Brick dust must stay out of a robot's base where the socket plate closes it. This part seals that joint. Datum: the middle of the opening.

- Opening in the casting: 320 × 190 mm, with 20 mm corner radii. Cables and connectors fill it.
- Round it, the casting's face is left rough, uneven by about a millimetre.
- The plate is 4 mm steel, and covers 380 × 254 mm about the same middle.
- M6 screws: x ±178 at y −112, −30 and 52; x −89, 0 and 89 at y −112; x −178, −89, 0 and 135 at y 112.
- The plate comes off for repairs, and the seal should stay in place.
- Made for 200 robots a year.

A rough face rules out a thin, hard gasket, and milling the face just for this would cost more than the seal. Closed-cell foam fills the hollows and soaks up no water. I make it 6 mm thick and let the screws squeeze it to 4, so a hollow one millimetre deep is still under pressure.

It is a plain frame of 380 × 254 mm, as large as the plate's seat, with the casting's opening cut out. That leaves bands of 30 and 32 mm. The thirteen screws pass through 6.6 mm holes, with at least 8 mm of foam outside them, so each hole is sealed as well.

Flat foam is die-cut in one stroke, holes included. The gasket is glued to the casting, and the plate lifts off without tearing it.

CAD program (CadQuery, mm):

```python
"""Socket gasket."""

import cadquery as cq

CLEARANCE = 6.6  # for M6
SOCKET_WINDOW = (320, 190)
SOCKET_SCREWS = (
    [(x, y) for x in (-178, 178) for y in (-112, -30, 52)]
    + [(x, -112) for x in (-89, 0, 89)]
    + [(x, 112) for x in (-178, -89, 0)]
)
BOXED_SCREW = (135, 112)  # the thirteenth screw, inside a box that the socket plate carries
SOCKET_PLATE = (380, 254)
THICK_GASKET = 6  # on faces that are left as cast

window = (
    cq.Workplane("XY")
    .rect(*SOCKET_WINDOW)
    .extrude(THICK_GASKET)
    .edges("|Z")
    .fillet(20)
)

result = (
    cq.Workplane("XY")
    .rect(*SOCKET_PLATE)
    .extrude(THICK_GASKET)
    .edges("|Z")
    .fillet(8)
    .cut(window)
    .faces(">Z")
    .workplane(origin=(0, 0, 0))
    .pushPoints(SOCKET_SCREWS + [BOXED_SCREW])
    .hole(CLEARANCE)
)
```
